This piece joins the far track beam of a small crawler to the fork that guides the track's front idler. Measure x forward from the beam's end, y outward from the machine's middle and z from the idler's axle.

The beam is a rectangular tube that ends square at x 0. It covers y 95 to 135 and z −53 to 27. Two fork legs, 104 high and centred on z 0, start from the piece's front; their outer faces are at y 146.5 and 275.5. An M12 tension screw passes through at y 211, z 24, and its nut bears on the front of the piece. When the track pulls hardest, the screw pushes back with 4,200 N. Two ribs, 8 thick and 104 high, will be welded to the piece's front at y 100 to 108 and 130 to 138, to stiffen it beside the beam.

The track runs round all this: stay within z ±69 and inside y 285. It works in slurry. We build 150 a year.

The screw pushes 76 mm outside the beam, so the piece is a short cantilever with 4,200 × 76 = 319 N·m at the beam's outer side. A flat plate of 117 x 6 would reach 455 MPa there, well over S235's yield.

Two flanges carry it. The sheet is laser-cut and bent into a channel 117 high and 50 deep, open to the front. The same moment then gives about 42 MPa at the flange edges. Local bending of the web beside the beam comes on top and is not in this sum; the two ribs are there to limit it.

The 6 mm flanges leave 105 between them, and the legs are 104 high. A channel 116 high would leave 104 and no play, and bent sheet easily strays by 0.5 mm, so the legs might not go in. The 1 mm of play covers that stray in channel and leg together; the legs slide in and can be welded along both flanges. The channel runs from y 95, flush with the beam's inner side, to y 277, just past the outer leg. One hole of 13.5 clears the M12 screw. After tumbling, welding and zinc plating it needs no machining.

CAD program (FreeCAD, mm):

```python
"""Far fork back. x runs forward from the beam's end, y up from the idler's axle, and z toward the machine's middle, from the brief's y 186."""

import FreeCAD as App
import Part
from FreeCAD import Vector

HALF_WIDTH = 285  # from the machine's middle to the track's outer side
TRACK_W = 148
TRACK_Y = HALF_WIDTH - TRACK_W / 2
BEAM_W = 40
BEAM_OUT = 135
BEAM_IN = BEAM_OUT - BEAM_W
FORK_DEPTH = 50
FORK_H = 117  # leaves 105 between the flanges, for legs 104 high
FORK_T = 6
FORK_OUT = 277
TENSION_UP = 24
CLEAR = {5: 5.5, 6: 6.6, 8: 9, 10: 11, 12: 13.5, 16: 17.5}

FORK_Y = (FORK_OUT + BEAM_IN) / 2


def rounded_block(x, height, radius):
    """A block as long as the fork back, its two upright edges at x rounded."""
    half = FORK_OUT - FORK_Y
    block = Part.makeBox(FORK_DEPTH, height, 2 * half, Vector(x, -height / 2, -half))
    edges = [e for e in block.Edges if e.BoundBox.ZLength > half and abs(e.CenterOfMass.x - x) < 0.01]
    return block.makeFillet(radius, edges)


# a bent sheet; the inner radius is one thickness
back = rounded_block(0, FORK_H, 2 * FORK_T).cut(rounded_block(FORK_T, FORK_H - 2 * FORK_T, FORK_T))

hole = Part.makeCylinder(CLEAR[12] / 2, FORK_T + 2, Vector(-1, TENSION_UP, FORK_Y - TRACK_Y), Vector(1, 0, 0))
back = back.cut(hole)

result = back
Part.show(result)
```
